Cushion for a flat weight bench. The lifter lies on it with a loaded bar, up to 450 kg together, and it must spread that weight over a hard board without edges that press into the back or arms.

The board's flat top is 1,206 x 297 mm with 26 mm corner radii, and the cushion is fixed to all of it. Six tee nuts sit in the board, with flanges 26 mm across that stand 1.6 mm proud of its top: a pair at mid-length and a pair 452 mm to each side of that, each nut 77.5 mm from the centre line. A cloth cover 1 mm thick is pulled down tightly over the cushion on all sides; it should lie smooth, with no slack in the middle. Along its middle, the covered top should come 38 to 45 mm above the board.

It will be used indoors for years, always under the cover. We make 4,000 benches a year and would rather not pay for a large mould.

The cushion is one piece of foam with the board's outline, 1,206 x 297 mm, and is bonded to the board with spray glue. It is 40 mm thick along the middle, so the covered top stands 41 mm above the board. Over the tee nuts' flanges the foam is pressed in by 1.6 mm, about 4% of its thickness there, so it needs no pockets for them.

The top is crowned across the width to a radius of 1,999 mm, which drops it by 148.5² / (2 x 1,999) = 5.5 mm towards each side. A cloth pulled down at the sides presses on a crown all the way across; over a flat top it would lie slack in the middle. The upper edge is rounded by 12 mm all round, so that neither cloth nor arms meet a corner.

The crown is the same along the whole length. The piece can therefore be sawn from block foam along a contour, with only the ends left to round on a router, and no mould is needed. The foam's firmness is to be settled by test.

The model, in FreeCAD:

```python
"""Foam. Its underside, which lies on the board's top, is at z = 19."""

import FreeCAD as App
import Part
from FreeCAD import Vector

CORNER_R = 5
PAD_L, PAD_W, PAD_T, PAD_R, CROWN_R = 1214, 305, 60, 30, 2000
TOP_EDGE_R = 13
VINYL = 1
BOARD_T = 18
PANEL_IN = 3 * VINYL  # room on each side for the turned edges of the strip round the cover's sides
CORE_IN, BOARD_TOP = PANEL_IN + VINYL, VINYL + BOARD_T
inset = CORE_IN
z0 = BOARD_TOP
z1 = PAD_T - VINYL
top_r = TOP_EDGE_R - VINYL

# turned about Y so that the cylinder's seam lies at the bottom, clear of the foam
crown = Part.makeCylinder(CROWN_R + z1 - PAD_T, 2 * PAD_L)
crown.Placement = App.Placement(
    Vector(-PAD_L, 0, PAD_T - CROWN_R), App.Rotation(Vector(0, 1, 0), 90)
)

length, width = PAD_L - 2 * inset, PAD_W - 2 * inset
block = Part.makeBox(length, width, PAD_T, Vector(-length / 2, -width / 2, z0))
upright = [e for e in block.Edges if e.BoundBox.ZLength > PAD_T / 2]
block = block.makeFillet(max(PAD_R - inset, CORNER_R), upright)
block = block.common(crown).Solids[0]
top = max(block.Faces, key=lambda f: f.CenterOfMass.z)
block = block.makeFillet(top_r, top.Edges)

result = block
Part.show(result)
```
